Dust must stay out of a lock's keyway when the key is out, and this flap closes it from inside. The slot in the lock's cap is 8.6 × 2.6 mm. The flap hinges on a 1 mm pin that runs parallel to the slot, 2.3 mm from its centreline and 0.9 mm below the cap's inner face. A torsion spring 1.6 mm across and 2.4 long sits on the middle of the pin and presses the flap shut. The key, 1.9 mm thick and centred in the slot, pushes it open and slides along it. The room below the cap is 9.7 mm wide and 5 deep; it reaches from 3.25 mm on the hinge's side of the centreline to 1.85 mm on the other. These are its sizes at the cap: its walls draw in by 2° toward the bottom. Damp and dust get in; 100,000 a year.

The flap has to cover the slot and still swing inside a very small room. At 9.2 mm wide and 3.8 long from the pin's axis, it overlaps the slot by 0.3 mm at each end and by 0.2 at its free edge when it sits in the middle, and there it keeps 0.24 mm from the room's walls at each end and 0.34 at its free edge; its knuckles, which reach 1.75 mm deep, keep 0.19 at each end. The key swings it in by 82°, until its edge lies on the blade; that deep, the walls leave it 0.09 mm at each end.

Its play must not bare the slot. It can slide up to 0.19 mm along its pin, and still overlaps by 0.11 at the end it leaves; at 9 mm wide it could slide up to 0.29 and bare 0.09. The gap for the spring ends 0.9 mm from the pin's axis, which overlaps the slot's near edge by 0.1 mm, of which the play of flap and pin can take 0.09; a gap that reached 1.05 mm would bare 0.05 along that edge even without play. The shorter gap still leaves 0.1 mm round the spring. The spring's leg bears on the gap's edge, and is wound 3° further there than at 1.05 mm.

It is 304 stainless strip, 0.3 mm thick: thin enough to curl round a 1 mm pin, and it needs no plating that the key would rub off. The knuckles are curled through 260° with 0.05 mm of clearance round the pin, and the flap runs off their top, just under the cap.

A gap of 2.8 mm in the middle takes the spring and leaves two knuckles of 3.2 mm, far enough apart to keep the flap straight. It is blanked, then curled on a multi-slide machine and tumbled.

The model, in CadQuery:

```python
"""Shutter. A flap that lies flat under the cap's slot until the key swings it in; two knuckles curl round its pin, at the origin."""

import math

import cadquery as cq

SHUTTER_T = 0.3
SHUTTER_W = 9.2  # overlaps the cap's slot by more than the flap can slide
SHUTTER_L = 3.8
SHUTTER_CURL = 260
SHUTTER_END = 0.35
HINGE_D = 1
GAP_W = 2.8
GAP_L = 0.9  # ends short of the cap's slot, which begins 1 mm from the pin's axis
KNUCKLE_R = HINGE_D / 2 + 0.05 + SHUTTER_T
PIN_R = KNUCKLE_R - SHUTTER_T


def curl(radius, turn):
    """The point on the knuckle after a turn in degrees from the blade."""
    angle = math.radians(90 - turn)
    return radius * math.cos(angle), radius * math.sin(angle)


shutter = (
    cq.Workplane("YZ")
    .moveTo(-SHUTTER_L, KNUCKLE_R)
    .lineTo(0, KNUCKLE_R)
    .threePointArc(curl(KNUCKLE_R, SHUTTER_CURL / 2), curl(KNUCKLE_R, SHUTTER_CURL))
    .polarLine(SHUTTER_END, -SHUTTER_CURL)
    .polarLine(SHUTTER_T, -SHUTTER_CURL - 90)
    .lineTo(*curl(PIN_R, SHUTTER_CURL))
    .threePointArc(curl(PIN_R, SHUTTER_CURL / 2), (0, PIN_R))
    .lineTo(-SHUTTER_L, PIN_R)
    .close()
    .extrude(SHUTTER_W / 2, both=True)
    .cut(cq.Workplane("XY").box(GAP_W, 2 * GAP_L, 2 * GAP_L))
)

result = shutter
```
